- Lets warm air out of a robot's control cabinet, keeps fingers out, and carries a filter mat of 190 × 392 × 10 mm on its inner side.
- Datum: the cabinet front's centre line and the underside of its floor; y sideways, z up.
- The front frame is flat, reaches to y = ±296, and has an opening from y = −265 to 265 and z = 74 to 482. A door covers it up to y = 28; this part closes the rest.
- The frame has 3.7 mm holes for 4.8 mm tapping screws at y = 48 and 272, z = 58 and 498.
- A fan pushes up to 200 m³/h through the cabinet.
- Foundry dust outside; no load but handling. 400 a year.

The cover lies flat on the frame, so it needs no bends: a 260 × 472 mm blank of 2 mm DC01, laser cut and powder coated. It runs from y = 30 to 290, which leaves a 2 mm gap to the door. Four 5.5 mm holes match the frame's screws.

The frame's opening runs on behind the gap to the door. With the blank alone, a slit of 2 × 408 mm, about 8 cm², would bypass the filter, and dust would get in when the fan stands still. A 30 × 404 mm strip of the same sheet, from y = 18 to 48 and z = 76 to 480, therefore closes the gap from behind. It lies in the frame's opening with 2 mm of play above and below, so only a hole of 2 × 2 mm is left at each end of the gap. Five spot welds, made before coating, hold it to the cover's inner face in a lap of 18 mm; it reaches 10 mm behind the door. The door still lifts off; it goes on after this cover and comes off before it.

- **Slots:** 54, each 56 × 6 mm, in two columns at 14 mm pitch. A 12 mm test finger cannot enter.
- **Air speed:** the slots open about 179 cm². At 200 m³/h the air leaves at 0.056 / 0.0179 = 3.1 m/s.
- **Filter:** the slotted field is 151 × 370 mm, so the mat overlaps it by at least 11 mm all round and can be glued there without blocking a slot.

The bars between slots are 8 mm wide, and a plain strip between the columns stiffens the sheet.

The part in FreeCAD (millimetres):

```python
"""Vent cover. The origin is the middle of its outer face, at y = 160 and z = 278 from the brief's datum; here x runs sideways, y up and z into the cabinet."""

import FreeCAD as App
import Part
from FreeCAD import Vector


def corners(x, y):
    return [(x, y), (-x, y), (-x, -y), (x, -y)]


CLEAR = {3: 3.4, 4: 4.5, 5: 5.5, 6: 6.6, 8: 9, 10: 11, 12: 13.5, 16: 17.5, 20: 22}
SHEET = 2


def cover_screws(edges):
    return corners((edges[1] - edges[0]) / 2 - 18, COVER_HEIGHT / 2 - 16)


VENT_EDGES = (30, 290)
COVER_HEIGHT = 472
VENT = (56, 6)
VENT_PITCH = 14
VENT_COLUMNS = (-50, 45)
GAP_STRIP = (-142, -112, -202, 202)  # x0, x1, y0, y1; spot-welded to the inner face, it closes the gap to the door from behind


def block(x0, x1, y0, y1, z0, z1):
    return Part.makeBox(x1 - x0, y1 - y0, z1 - z0, Vector(x0, y0, z0))


def slot(width, height):
    box = block(-width / 2, width / 2, -height / 2, height / 2, 0, SHEET)
    upright = [e for e in box.Edges if e.BoundBox.ZLength > SHEET / 2]
    return box.makeFillet(min(width, height, 20) / 2 - 0.5, upright)


length = VENT_EDGES[1] - VENT_EDGES[0]
sheet = block(-length / 2, length / 2, -COVER_HEIGHT / 2, COVER_HEIGHT / 2, 0, SHEET)

holes = [Part.makeCylinder(CLEAR[5] / 2, SHEET, Vector(x, y, 0)) for x, y in cover_screws(VENT_EDGES)]
vent = slot(*VENT)
slots = [vent.translated(Vector(x, VENT_PITCH * k, 0)) for x in VENT_COLUMNS for k in range(-13, 14)]

part = sheet.cut(holes + slots)
part = part.fuse(block(*GAP_STRIP, SHEET, 2 * SHEET)).removeSplitter()

result = part
Part.show(result)
```
